In our small outer-rotor motor, this piece joins the shaft to the magnet ring and gives the propeller its seat. Heights are measured from the face where a 2.2 mm shim rests on it, positive toward the stator, in mm.

- Shaft: 1.5 across, with a straight knurl of 1.55 from -0.2 to -1.6.
- Steel ring: bore 13.2, outside 14.2, lower end at -0.4.
- Twelve magnets, each 2.45 wide and 0.9 thick, lie against the ring's bore with their lower ends at +1.2. They must be evenly spaced.
- Stator: core 11 across down to +1.4; coils within 4.9 of the axis down to +0.8; bearing tube 5 across down to +0.4.
- Propeller hub: seats at -1.7.

Peak torque is 8.2 mN m, top speed 122,000 rpm without load. The coils need air. Balance matters, so run-out must be small. Build rate: 16,000 a year.

At 122,000 rpm, run-out is what counts. I turn the cap in aluminium 7075-T6 and cut the spigot, recess and shaft hole in one chucking, so they share an axis. Milling adds the vents and slots.

The spigot is 13.225 mm across, 0.025 mm over the ring's bore, and presses in up to a shoulder at -0.4. Its rim rises to +2.0, with twelve slots 2.5 mm wide and 0.8 mm deep. Each magnet stands in one, which sets both spacing and height.

The recess is 11.4 mm across. It passes the stator core with 0.2 mm all round and leaves 0.8 mm under the coils.

The disc is 1 mm thick. A 4 mm hub lengthens the shaft hole to 1.7 mm, enough for the knurl, and ends in the propeller's seat. The 1.5 mm hole lets the plain shaft slide through and grips only the knurl. Six 2.5 mm vents let air through to the coils and leave spokes 1.4 mm wide.

The model, in CadQuery:

```python
"""Bell cap. z points toward the stator; the face that the shim rests on lies at z = -8.3."""

import cadquery as cq

SHAFT_D = 1.5
BELL_D = 14.2
BELL_BORE = 13.2
BELL_SEAM = -8.7
MAGNETS = 12
MAGNET_T = 0.9
MAGNET_SEAT, MAGNET_SLOT = -7.1, 2.5  # each magnet stands in a slot of the cap's rim
CAP_TOP, CAP_FLOOR, CAP_RECESS_D, CAP_PRESS, CAP_BORE, CAP_LEAD_IN = -6.3, -8.3, 11.4, 0.025, SHAFT_D, 0.2
CAP_LIP, CAP_FACE, CAP_FACE_D, CAP_HUB_D, CAP_END = -9, -9.3, 12, 4, -10
CAP_VENTS, CAP_VENT_D, CAP_VENT_R = 6, 2.5, 3.9
CAP_CHAMFER = 0.3


spigot = (BELL_BORE + CAP_PRESS) / 2
cap = (
    cq.Workplane("XZ")
    .polyline([
        (CAP_BORE / 2 + CAP_LEAD_IN, CAP_FLOOR), (CAP_BORE / 2, CAP_FLOOR - CAP_LEAD_IN), (CAP_BORE / 2, CAP_END),
        (CAP_HUB_D / 2, CAP_END), (CAP_HUB_D / 2, CAP_FACE), (CAP_FACE_D / 2, CAP_FACE), (BELL_D / 2, CAP_LIP), (BELL_D / 2, BELL_SEAM),
        (spigot, BELL_SEAM), (spigot, CAP_TOP - CAP_CHAMFER), (spigot - CAP_CHAMFER, CAP_TOP),
        (CAP_RECESS_D / 2, CAP_TOP), (CAP_RECESS_D / 2, CAP_FLOOR),
    ])
    .close()
    .revolve(360, (0, 0, 0), (0, 1, 0))
)
slots = (
    cq.Workplane("XY", origin=(0, 0, MAGNET_SEAT))
    .polarArray(spigot, 0, 360, MAGNETS)
    .rect(3 * MAGNET_T, MAGNET_SLOT)
    .extrude(CAP_TOP - MAGNET_SEAT)
)
vents = cq.Workplane("XY").polarArray(CAP_VENT_R, 0, 360, CAP_VENTS).circle(CAP_VENT_D / 2).extrude(CAP_END)

result = cap.cut(slots).cut(vents)
```
